A pool robot sucks dirt in through floor slots 110 mm long. Along the inner side of each slot, something soft has to sweep the pool floor so that grit is held at the slot and doesn't pass under the body. That is this part.

The robot's underside is 12 mm above the pool floor and its floor is 3 mm thick. It has three rectangular holes in a row, at −40, 0 and +40 mm from the slot's middle, each 12.2 mm long and 2.5 mm wide. Above them there is at least 10 mm of free height. The part goes in from below by hand and must stay there in both directions of travel.

Thrust is scarce: the two pieces on a robot may together drag with no more than 0.5 N. They work in chlorinated water, on tile, liner and rough render. 100,000 a year.

Drag decides this part. A plain rubber lip would have to lift along its whole length over every pebble, so I cut the 110 mm row into 30 fingers that bend one by one. Each is about 2.6 wide and tapers from 1 mm at the root to 0.6 at the tip.

They reach 0.5 mm below the floor line, so on a flat floor they always touch. That bends a tip aside by about 3 mm. With a soft grade of about 5 MPa, one finger pushes back with some 4 to 5 mN, so sixty give about 0.3 N, to be tested.

It is moulded in TPE in one piece with its fastening. Three tabs, 12 long with a neck 2.4 thick, pull up through the holes. A barb stands out 0.7 on each side above the floor, and a tapered nose 4 mm high leads it in. A 4.8 mm wide foot bears against the underside. The mould parts in the plane of the fingers.

CAD program (CadQuery, mm):

```python
"""Brush. A row of slender, soft fingers that pulls into three slots of the floor; at its height above the pool's floor, drawn straight.
Dragged along, both rows together press with about 0.3 N."""

import cadquery as cq

TUB_WALL = 3
BOTTOM_Z = 12
FLOOR_Z = BOTTOM_Z + TUB_WALL
BRUSH_TABS = (-40, 0, 40)
BRUSH_TAB = (12, 2.4)
BRUSH_HALF, BRUSH_FINGERS, BRUSH_SLIT, FINGER_T = 55, 30, 1.1, (1, 0.6)  # thickness at root and tip
BRUSH_Z = -0.5  # the fingers are longer than the gap, so the floor bends them

root = BOTTOM_Z - 2
brush = (
    cq.Workplane("YZ")
    .polyline([(0, BRUSH_Z), (FINGER_T[1] / 2, BRUSH_Z), (FINGER_T[0] / 2, root), (2.4, root + 0.5), (2.4, BOTTOM_Z), (0, BOTTOM_Z)])
    .mirrorY()
    .extrude(BRUSH_HALF, both=True)
)
slits = (
    cq.Workplane("XZ")
    .rarray(2 * BRUSH_HALF / BRUSH_FINGERS, 1, BRUSH_FINGERS - 1, 1)
    .rect(BRUSH_SLIT, 2 * (root - 0.2))
    .extrude(3, both=True)
)
brush = brush.cut(slits)

neck = BRUSH_TAB[1] / 2
tab = (
    cq.Workplane("YZ")
    .polyline([(0, BOTTOM_Z), (neck, BOTTOM_Z), (neck, FLOOR_Z), (neck + 0.7, FLOOR_Z), (neck + 0.7, FLOOR_Z + 0.6), (0.6, FLOOR_Z + 4),
               (0, FLOOR_Z + 4)])
    .mirrorY()
    .extrude(BRUSH_TAB[0] / 2, both=True)
)
for x in BRUSH_TABS:
    brush = brush.union(tab.translate((x, 0, 0)))

result = brush
```
